A gripper hangs from a robot's tool flange by an aluminium plate, and this part keeps the two concentric. The flange has a round recess of 100 mm, 6 mm deep. The plate below it is 25 mm thick, with a 102 mm hole right through. An air hose of 8 mm and a cable of 5 mm pass down the middle and bend away under the plate. Screws and a dowel elsewhere carry weight and torque, so this part only locates. Grippers are changed now and then, and it must stay with the plate when they are. The robot is built 400 times a year, with one of these in each.

The ring lives in the plate and only visits the flange. So its lower 25 mm are 102.08 mm across and pressed into the plate for good, while its upper 5 mm are turned to 99.97 mm and slip into the recess. The press fit squeezes the ring and draws this spigot in by roughly 0.03 mm, so the play grows from 0.03 mm to about 0.06 mm, still close enough to centre a gripper. The recess is 6 mm deep, so the ring never touches its floor. But the ring's shoulder is wider than the recess, and as drawn it lies level with the plate's top: if it stood proud, it would hold the plate off the flange. So the ring is pressed in until its shoulder is 0.2 mm below the plate's top, and its lower end may stand out by as much.

Made in one piece with the plate, that 5 mm spigot would mean milling the whole plate down from thicker bar. A separate ring is a short turning job.

6061 aluminium expands with the plate, so the press fit holds in heat and cold. The bore is 70 mm, which gives hose and cable room to begin their bend and leaves about 15 mm of wall. Chamfers of 0.8 mm lead both fits in. It needs no coating.

The part in OpenSCAD (millimetres):

```openscad
// Centring ring.

$fn = 180;

SLIP = 0.03;  // comes off a shaft that is pushed into its hole
TOOL_PILOT = 100;
ADAPTER = [580, 240, 25];
lead = 0.8;  // lead-in on each outer corner

start = -ADAPTER[2];
end = 5;
r_adapter = (TOOL_PILOT + 2.08) / 2;
r_tool = (TOOL_PILOT - SLIP) / 2;
r_bore = 70 / 2;

// The sketch that the ring is revolved from.
module half_section() {
    polygon([
        // outside
        [r_adapter - lead, start],
        [r_adapter, start + lead],
        [r_adapter, 0],
        [r_tool, 0],
        [r_tool, end - lead],
        [r_tool - lead, end],
        // inside
        [r_bore + lead, end],
        [r_bore, end - lead],
        [r_bore, start + lead],
        [r_bore + lead, start]
    ]);
}

rotate_extrude() half_section();
```
